We're after the long edge member of a vehicle's load-deck frame. Two go on each vehicle, 240 a year.

The finished frame is 1,250 x 720 mm outside, and all its members are 40 mm high and wide. Yours runs the full 1,250 mm and meets an end member at each corner. Three cross pieces butt against its inner face at the middle and 330 mm either side.

A deck plate lies on top, held by M8 bolts that go right through, 20 mm in from the edge, at the middle and 500 mm either side. Round each bolt a 12 mm sleeve, dropped in from above, carries the clamping force down to your underside.

Someone may set the full 100 kg payload down anywhere along the edge, and the edge gets knocked in transport. The vehicle stands outdoors, and condensation forms inside anything hollow.

A straight edge member with matching neighbours needs no more than a length of stock: S235 square tube, 40 x 40 x 2 mm with 4 mm corners, sawn and welded.

Both ends are mitred at 45°. The corners then close without caps, and no open tube end faces outward.

The longest span is 330 mm. A payload of 981 N at its middle bends the tube by 81 N m; at a section modulus of about 3.5 cm³ that is 23 MPa. The bolt holes at ±500 mm lie in a shorter span and leave the stress at about the same level, so there is reserve for knocks.

At each bolt the top wall has a 12.5 mm hole, through which the sleeve drops, and the lower wall a 9 mm one, on which it stands. Tightening the bolt then can't crush the tube. Two 6 mm holes in the underside, 570 mm from the middle, let condensation out near the ends.

CAD program (FreeCAD, mm):

```python
"""Deck side."""

import FreeCAD as App
import Part
from FreeCAD import Vector

CLEAR = {3: 3.4, 4: 4.5, 5: 5.5, 6: 6.6, 8: 9, 10: 11, 12: 13.5, 16: 17.5}
TUBE = 40
DECK_L = 1250
DECK_WALL = 2
DECK_TUBE_R = 4
DECK_DRAIN_D = 6
SIDE_DRAIN_XS = (-570, 570)
SIDE_SCREW_XS = (-500, 0, 500)
DECK_SLEEVE_HOLE = 12.5


def rounded_bar(size, radius, length):
    """A square bar along X, centred on the origin, with its long edges rounded."""
    bar = Part.makeBox(length, size, size, Vector(-length / 2, -size / 2, -size / 2))
    return bar.makeFillet(radius, [e for e in bar.Edges if e.Length > size + 1])


length = DECK_L
bolts = SIDE_SCREW_XS
drains = SIDE_DRAIN_XS

tube = rounded_bar(TUBE, DECK_TUBE_R, length)
tube = tube.cut(rounded_bar(TUBE - 2 * DECK_WALL, DECK_TUBE_R - DECK_WALL, length))

# Mitred ends
outline = Part.makePolygon([
    Vector(-length / 2 - 1, -TUBE / 2 - 1, -TUBE),
    Vector(length / 2 + 1, -TUBE / 2 - 1, -TUBE),
    Vector(length / 2 - TUBE - 1, TUBE / 2 + 1, -TUBE),
    Vector(TUBE + 1 - length / 2, TUBE / 2 + 1, -TUBE),
    Vector(-length / 2 - 1, -TUBE / 2 - 1, -TUBE),
])
tube = tube.common(Part.Face(outline).extrude(Vector(0, 0, 2 * TUBE)))

holes = []
for x in bolts:
    holes.append(Part.makeCylinder(DECK_SLEEVE_HOLE / 2, TUBE, Vector(x, 0, 0)))
    holes.append(Part.makeCylinder(CLEAR[8] / 2, TUBE, Vector(x, 0, -TUBE)))
for x in drains:
    holes.append(Part.makeCylinder(DECK_DRAIN_D / 2, TUBE, Vector(x, 0, -TUBE)))
for hole in holes:
    tube = tube.cut(hole)

result = tube
Part.show(result)
```
